Wanted: the seat that holds a servo motor's fixed rear bearing in an aluminium shield. Stations count forward from the shield's rear face.

- Shield: bore 38, 15 long, open at both ends, with a counterbore 41 x 1.3 at the rear.
- Bearing 6202, 35 x 11, from 2.5 to 13.5. Its outer ring has flat faces from 29.8 to 33.8 across.
- An encoder body with a 34.99 pilot enters from behind, must be centred by the same bore, and clamps the outer ring forward with three M3 screws.
- The bearing brings 160 N across the axis, up to 150 N forward and up to 240 N rearward (150 of thrust on the shaft and 90 of preload from the front bearing's wave washer).
- The outer ring must not creep between 20 and 100 °C.
- The bearing goes in from the rear.
- Yearly need: 20,000.

The bearing is steel and the shield aluminium. Over 80 K a 35 mm aluminium bore opens about 0.03 more than the ring, enough to let it creep. A sleeve of C45 grows nearly with the bearing instead: its bore opens only 0.01 to 0.02 more than the ring, as its press in the shield eases.

It is 38.07 outside, a press of 0.07 in the shield. Heat takes about 0.033 of that, and the rest holds. Pressing closes the bore a little and unevenly, so the bore is ground to 35.017 afterwards, in the shield. The same cut then guides both the bearing and the encoder's pilot.

The ring is still 0.017 loose in that bore when cold, so it is the clamp that keeps it from creeping. With only 500 N a screw, the lip keeps 1,500 - 240 = 1,260 N under the rearward push. At a friction of 0.1 and a radius of 16 mm that face alone holds 2 N m, while the 160 N across the axis can drag the ring round with about 0.3 N m. Heat does not slacken the clamp, since the aluminium body under the screw heads grows more than the screws.

A lip 1.5 thick at the front stops the outer ring. Its 30.5 opening keeps it on the ring's flat face. The clamp and the forward pull press on this lip, so the press fit alone should not carry them: a collar 40.5 across and 1.3 thick at the rear end bears on the counterbore's floor.

The piece is turned from tube, with lead-ins of 0.5 for pressing and for the bearing.

The part in CadQuery (millimetres):

```python
"""Rear sleeve. z runs rearward from the lip's front face, and the shield's rear face is at z = 15. Names that end in _AT are stations behind the motor's mounting face."""

import cadquery as cq

LEAD_IN = 0.5
SLEEVE_PRESS, SLEEVE_PLAY = 0.07, 0.017  # each bore is sized last: it is ground to G6 after pressing the sleeve into its shield
REAR_BEARING, REAR_BEARING_AT = (15, 35, 11), 86.5  # 6202-2Z/C3 with polyurea grease, fixed
SHIELD_END_AT = 100
REAR_SLEEVE_D = 38
SLEEVE_LIP, SLEEVE_COLLAR = (30.5, 1.5), (40.5, 1.3)  # diameter and thickness
SLEEVE_AT = REAR_BEARING_AT - SLEEVE_LIP[1]


def turned(points):
    """Revolves a half section of (radius, z) points about z."""
    return cq.Workplane("XZ").polyline(points).close().revolve(360, (0, 0, 0), (0, 1, 0))


outer, inner, length = (REAR_SLEEVE_D + SLEEVE_PRESS) / 2, (REAR_BEARING[1] + SLEEVE_PLAY) / 2, SHIELD_END_AT - SLEEVE_AT
lip, collar, neck = SLEEVE_LIP[0] / 2, SLEEVE_COLLAR[0] / 2, length - SLEEVE_COLLAR[1]
sleeve = turned([(lip, 0), (outer - LEAD_IN, 0), (outer, LEAD_IN), (outer, neck), (collar, neck), (collar, length), (inner + LEAD_IN, length),
                 (inner, length - LEAD_IN), (inner, SLEEVE_LIP[1]), (lip, SLEEVE_LIP[1])])

result = sleeve
```
